We need the forked lever of a hand collet closer. It straddles a 68 mm sliding sleeve and pushes it along the spindle through two rollers.

Datum is the midpoint of the roller line, with the fork square to the spindle. The rollers turn on 5 mm dowels, 14 mm long, pressed into the arms above and below; they need 5.5 mm between a 59 mm groove floor and the arms. The pivot axis is parallel, 26 mm beyond the datum. Pivot pins of 6.92 mm reach in from 42.2 to 35.7 mm either side of the centre plane. On the other side the handle screws in (M10) against an end face centred 86 mm out, 22 mm forward and 8 mm up, pointing 35° forward and 12° up.

The fork swings 18° rearward and 6° forward inside a hood of 56 mm radius. A 100 mm ring, its rear edge bevelled 2.5 mm, ends 17 mm ahead of the pivot.

150 N acts 120 mm beyond the end face, giving 0.7 kN at each roller. Coolant; 1,500 a year.

A fork with a neck that leans two ways is wasteful to mill from solid and simple to cast. It bends at every stroke, so I take ductile iron rather than grey, sand cast and painted. The mould parts on the centre plane, stepping up to follow the neck, with 1.5° of draft and a core between the arms.

The arms are milled inside to stand 70 mm apart, which gives the sleeve 1 mm each side; a cored face would not hold the rollers' 0.5 mm of play. A round bow joins them, 8.5 mm thick, from radius 36.5 to 45. The eyes are milled to 42 mm from the centre plane, 0.2 mm inside the pivot screws' shoulders. Their holes are 7 mm. The roller pin holes are 4.98 mm, a heavy press for the dowels, which are ground to m6 and stand 0.024 to 0.032 mm over.

The neck is 17 mm in diameter and 40 mm long, tapped 22 mm deep. At its root the moment is 150 N × 160 mm = 24 N·m, or 50 MPa. Fillets blend it into the bow.

The part in build123d (millimetres):

```python
"""Yoke."""

from build123d import *

LIGHT = 0.02
DRAFT = 1.5
PIVOT_Y = 26
CRANK, RISE = 35, 12  # the neck leans forward and up, which keeps the fingers off the table when the spindle stands upright
BOW_R, BOW_IN, BOW_Y, BOW_W, ARM_W, ARM_IN, ARM_OUT, EYE_R, PAD_BACK = 45, 36.5, -9, 14, 20, 35, 42, 8, 3
NECK_D = 17
NECK_L = 40
HANDLE_THREAD = (10, 1.5)
NECK_TAP = 22
PIVOT_D = 7
ROLLER_PIN = 5
UP = (Align.CENTER, Align.CENTER, Align.MIN)
DOWN = (Align.CENTER, Align.CENTER, Align.MAX)
CUT = Mode.SUBTRACT
NECK = Pos(0, BOW_Y - BOW_R) * Rot(Z=-CRANK) * Rot(X=-RISE) * Pos(0, -NECK_L) * Rot(X=90)  # the end face of the yoke's neck


def nearest(shapes, *points):
    return [min(shapes, key=lambda shape: shape.distance_to(point)) for point in points]


def outline(*corners):
    """A face from its corners (u, v) or (u, v, radius)."""
    with BuildSketch() as sketch:
        with BuildLine():
            Polyline(*[corner[:2] for corner in corners], close=True)
        make_face()
        for u, v, radius in (corner for corner in corners if corner[2:]):
            fillet(nearest(sketch.vertices(), (u, v)), radius)
    return sketch.face()


def yoke_form():
    """The outside of the yoke; it parts at z = 0."""
    with BuildPart() as form:
        with BuildSketch():
            side = [(BOW_W / 2 + 0.5, BOW_Y - BOW_R - 5), (BOW_W / 2 + 0.5, -32, 40), (ARM_W / 2 + 1, -4, 40), (EYE_R + 1, PIVOT_Y + EYE_R + 1, EYE_R)]
            add(outline(*side, *[(-u, *rest) for u, *rest in side[::-1]]))
        extrude(amount=BOW_R + 1, taper=DRAFT)
        with BuildSketch(Plane.YZ), Locations((BOW_Y + 50, 0)):
            SlotCenterToCenter(100, 2 * BOW_R)
        extrude(amount=ARM_W, both=True, mode=Mode.INTERSECT)
        fillet(nearest(form.edges(), (0, PIVOT_Y + EYE_R, BOW_R)), 3.5)
        mirror(about=Plane.XY)
        revolve(NECK * (Plane.XZ * outline((0, 0), (NECK_D / 2, 0), (NECK_D / 2, -NECK_L - 8, 8), (0, -NECK_L - 8))), NECK.z_axis)
        fillet(nearest(form.edges(), (0, BOW_Y - BOW_R, NECK_D / 2)), 5)
    return form.part


def yoke_room(stock=0, out=20):
    """The cored room between the arms."""
    with BuildPart() as room:
        with BuildSketch(Plane.YZ):
            with Locations((BOW_Y, 0)):
                Circle(BOW_IN)
            with Locations((BOW_Y - PAD_BACK, 0)):
                Rectangle(PIVOT_Y + EYE_R + out - BOW_Y + PAD_BACK, 2 * BOW_R, align=(Align.MIN, Align.CENTER), mode=CUT)
                Rectangle(PIVOT_Y + EYE_R + out - BOW_Y + PAD_BACK, 2 * (ARM_IN - stock), align=(Align.MIN, Align.CENTER))
        extrude(amount=ARM_W / 2 + out, both=True)
    return room.part


with BuildPart() as yoke:
    add(yoke_form())
    add(yoke_room(), mode=CUT)
    Hole((ROLLER_PIN - LIGHT) / 2)
    with Locations((0, PIVOT_Y)):
        Hole(PIVOT_D / 2)
        with Locations(Pos(Z=ARM_OUT), Rot(X=180) * Pos(Z=ARM_OUT)):
            Box(2 * ARM_W, 2 * EYE_R + 4, BOW_R, align=UP, mode=CUT)
    with Locations(NECK):
        Cylinder(HANDLE_THREAD[0] / 2, NECK_TAP, align=DOWN, mode=CUT)
        Cylinder(4.25, NECK_TAP + 3, align=DOWN, mode=CUT)

result = yoke.part
```
